This side plate holds one end of a 32 mm conveyor spindle to the frame. Measure from the spindle axis and the belt's centreline. The frame's side is 81 mm out and starts 25 to 56 mm from the axis, as the tail slides. It has a T-slot 3 mm above the axis, with an 8 mm mouth, and reaches from +16 to -29 mm. The spindle's bearing starts at 78.5 mm, in a ring 5 mm wide with a 25 mm spherical outside that must rock freely. The belt's edge runs at 76 mm. At the slot's height, a cross link with an M5 thread meets the plate at 21 mm, a bar behind the slot's 2.5 mm lips has M6 threads at 75 and 119 mm, and a 5 mm hexagon key must reach a pinion at 33 to 64 mm.

The belt pulls each plate with 175 N. To change it, the endless belt is slid off sideways over the plate. Dry indoor use, 4,000 a year.

Since the belt leaves sideways over this plate, its nose has the spindle's own 16 mm radius and its top is level with the spindle. Die-casting in A380 suits 4,000 a year and forms boss, tongue and slots in one shot; only the bearing cup is bored.

The plate is 4.5 mm thick, too thin for a 5 mm ring. It thickens inward by 2.5 mm, round the bearing only, which still leaves 2.5 mm to the belt's edge. The cup is 5.3 mm deep, so the bearing has 0.3 mm of end float.

A 7.6 mm tongue guides the plate in the T-slot. It has 0.2 mm of play a side, but the 0.5 mm radius at its root reaches 0.46 mm out: level with the plate's face, it would ride on the sharp edges that milling leaves at the mouth, and hold the plate about 0.07 mm off the frame. So a groove 1.2 mm wide and 0.6 mm deep, cast round the root, sinks the radius below that face, and the plate lies flat even when the tongue is against one side. Two countersunk M6 screws clamp it: at 7 N m each pulls about 5.8 kN, and at a friction of 0.15 the pair holds 1.7 kN against 175 N. The key's slot is 7.5 mm wide outside and follows the pinion over the whole travel. The plate is powder coated with the cup masked.

The model, in FreeCAD:

```python
"""Head plate A."""

import FreeCAD as App
import Part
from FreeCAD import Vector
from math import acos, atan2, cos, hypot, pi, radians, sin, tan

DOWN = Vector(0, 0, -1)
CLEAR = {3: 3.4, 4: 4.5, 5: 5.5, 6: 6.6, 8: 9}
SINK = {3: 6.8, 4: 9, 5: 11.3, 6: 13.5}  # ISO 10642
DIE_R = 0.5  # in the groove round the tongue's root
LEAD_IN = 0.4
SPINDLE_D = 32
SPINDLE_Y = 596
SHOULDER_X = 78.5
SPINDLE_BEARING = (12, 21, 5, 14.9)
JOURNAL_X = SHOULDER_X + SPINDLE_BEARING[2]
CUP_D = 25
FRAME_L = 1100
FRAME_X = 81
SKIRT_Z = -29
SLOT_Z = 3
SLOT_MOUTH = 8
PLATE_T, PLATE_L, PLATE_R, PLATE_KNEE = 4.5, 130.5, SPINDLE_D / 2, 36  # the nose is flush with the spindle, so that the belt slides off over it
PLATE_SCREWS, LINK_AT = (75, 119), 21
PLATE_DRAFT, CORE_DRAFT, PLATE_CORNER, PLATE_EDGE = 3, 5, 5, 0.8
TONGUE, TONGUE_W, TONGUE_H = (85, 109), SLOT_MOUTH - 0.4, 2  # guides the plate in the T-slot
GROOVE_W, GROOVE_DEPTH = 1.2, 0.6  # round the tongue; sinks its root radius clear of the slot's sharp edges
END_FLOAT = 0.3  # behind each bearing, so that the head plates never pinch them
CUP_Z, CUP_FLOOR, CUP_RELIEF_D, CUP_RELIEF = SHOULDER_X - FRAME_X, JOURNAL_X + END_FLOAT - FRAME_X, 18, 0.3  # the floor stops the outer ring only
CUP_BACK = 15.5
NAME_PANEL, NAME_DEPTH = ((-106, -16.5), 41, 17, 2), 0.8  # middle, length, height, corner
DIMPLES, DIMPLE_D = [(5, 5.5), (7, -5), (-15, -12)], 5  # round the nose
KEY_SLOT, KEY_SLOT_W = (31.5, 64), 7.5  # lets the hexagon key reach the pinion
TENSION_MARKS, MARK_Z, MARK, MARK_DEPTH = (0, 5, 10), -3, (1, 3, 0.4), 0.3  # they tell the belt's wear against the frame's end; its tension is set by torque


def outline(circles, z, inset=0.0):
    """A closed outline drawn tightly round circles (x, y, r), which are listed counter-clockwise."""
    normals = []
    for (x1, y1, r1), (x2, y2, r2) in zip(circles, circles[1:] + circles[:1]):
        normals.append(atan2(y2 - y1, x2 - x1) - acos((r1 - r2) / hypot(x2 - x1, y2 - y1)))
    arcs = []
    for i, (x, y, r) in enumerate(circles):
        first = normals[i - 1]
        sweep = (normals[i] - first) % (2 * pi)
        arcs.append([Vector(x + (r - inset) * cos(a), y + (r - inset) * sin(a), z)
                     for a in (first, first + sweep / 2, first + sweep)])
    edges = []
    for arc, following in zip(arcs, arcs[1:] + arcs[:1]):
        edges.append(Part.Arc(*arc).toShape())
        edges.append(Part.LineSegment(arc[2], following[0]).toShape())
    return Part.Wire(edges)


def prism(circles, start, end, taper):
    """A drafted prism along z that narrows from start to end."""
    inset = abs(end - start) * tan(radians(taper))
    return Part.makeLoft([outline(circles, start), outline(circles, end, inset)], True, True)


def hole(at, d, depth, sink):
    """A hole downward from a place, with a 90 degree countersink."""
    cone = Part.makeCone(sink / 2, d / 2, (sink - d) / 2, at, DOWN)
    return Part.makeCylinder(d / 2, depth, at, DOWN).fuse(cone)


def rounded(at, w, h, r):
    x, y = w / 2 - r, h / 2 - r
    return [(at[0] + i * x, at[1] + j * y, r) for i, j in ((1, -1), (1, 1), (-1, 1), (-1, -1))]


def slot(a, b, w):
    """A round-ended slot between the centres a and b."""
    return [(*a, w / 2), (*b, w / 2)]


def head_plate_body():
    """All that the die forms. z = 0 lies on the frame's side, +z outward; the frame is toward -x."""
    chin = atan2(SKIRT_Z, -PLATE_KNEE) + acos(PLATE_R / hypot(PLATE_KNEE, SKIRT_Z))
    low = SKIRT_Z + PLATE_CORNER
    knee_x = (PLATE_R - PLATE_CORNER - low * sin(chin)) / cos(chin)
    side = [
        (0, 0, PLATE_R),
        (-PLATE_L + PLATE_CORNER, PLATE_R - PLATE_CORNER, PLATE_CORNER),
        (-PLATE_L + PLATE_CORNER, low, PLATE_CORNER),
        (knee_x, low, PLATE_CORNER),
    ]
    piece = prism(side, 0, PLATE_T, PLATE_DRAFT)
    piece = piece.makeFillet(PLATE_EDGE, [e for e in piece.Edges if e.CenterOfMass.z > PLATE_T - 0.001])
    piece = piece.fuse(prism(side, 0, CUP_Z, PLATE_DRAFT)).removeSplitter()

    # thick only round the bearing
    back = -CUP_BACK - 0.5
    points = [(-PLATE_L - 1, 0), (back, 0), (-CUP_BACK, CUP_Z), (-PLATE_L - 1, CUP_Z), (-PLATE_L - 1, 0)]
    step = Part.Face(Part.makePolygon([Vector(x, SKIRT_Z - 1, z) for x, z in points]))
    step = step.extrude(Vector(0, PLATE_R - SKIRT_Z + 2, 0))
    step = step.makeFillet(1, [e for e in step.Edges
                               if abs(e.CenterOfMass.x - back) < 0.001 and abs(e.CenterOfMass.z) < 0.001])
    piece = piece.cut(step).removeSplitter()

    # the tongue stands on the groove's floor, and is TONGUE_W wide at the plate's face
    ends = (-TONGUE[0], SLOT_Z), (-TONGUE[1], SLOT_Z)
    piece = piece.cut(prism(slot(*ends, TONGUE_W + 2 * GROOVE_W), 0, GROOVE_DEPTH, CORE_DRAFT))
    tongue = slot(*ends, TONGUE_W + 2 * GROOVE_DEPTH * tan(radians(CORE_DRAFT)))
    piece = piece.fuse(prism(tongue, GROOVE_DEPTH, -TONGUE_H, CORE_DRAFT)).removeSplitter()
    root = [e for e in piece.Edges if abs(e.CenterOfMass.z - GROOVE_DEPTH) < 0.001]
    piece = piece.makeFillet(DIE_R, root)

    key_slot = slot((-KEY_SLOT[0], SLOT_Z), (-KEY_SLOT[1], SLOT_Z), KEY_SLOT_W)
    piece = piece.cut(prism(key_slot, PLATE_T, 0, CORE_DRAFT))
    piece = piece.cut(prism(rounded(*NAME_PANEL), PLATE_T, PLATE_T - NAME_DEPTH, 2 * CORE_DRAFT))
    for mark in TENSION_MARKS:
        spot = rounded((FRAME_L / 2 - SPINDLE_Y - mark, MARK_Z), *MARK)
        piece = piece.cut(prism(spot, PLATE_T, PLATE_T - MARK_DEPTH, 30))
    for x, y in DIMPLES:
        piece = piece.cut(Part.makeCone(DIMPLE_D / 2 - MARK_DEPTH, DIMPLE_D / 2, MARK_DEPTH, Vector(x, y, PLATE_T - MARK_DEPTH)))
    for x in PLATE_SCREWS:
        piece = piece.cut(hole(Vector(-x, SLOT_Z, PLATE_T), CLEAR[6], PLATE_T, SINK[6]))
    return piece.cut(hole(Vector(-LINK_AT, SLOT_Z, PLATE_T), CLEAR[5], PLATE_T, SINK[5]))


def bearing_cup():  # 25 H7 for the aligning ring
    seat, relief, low = CUP_D / 2, CUP_RELIEF_D / 2, CUP_FLOOR + CUP_RELIEF
    bottom = Vector(0, 0, CUP_Z)
    cup = Part.makeCylinder(seat, CUP_FLOOR - CUP_Z, bottom)
    return cup.multiFuse([
        Part.makeCone(seat + LEAD_IN, seat, LEAD_IN, bottom),
        Part.makeCylinder(relief, low - CUP_Z, bottom),
    ])


result = head_plate_body().cut(bearing_cup()).removeSplitter()
Part.show(result)
```
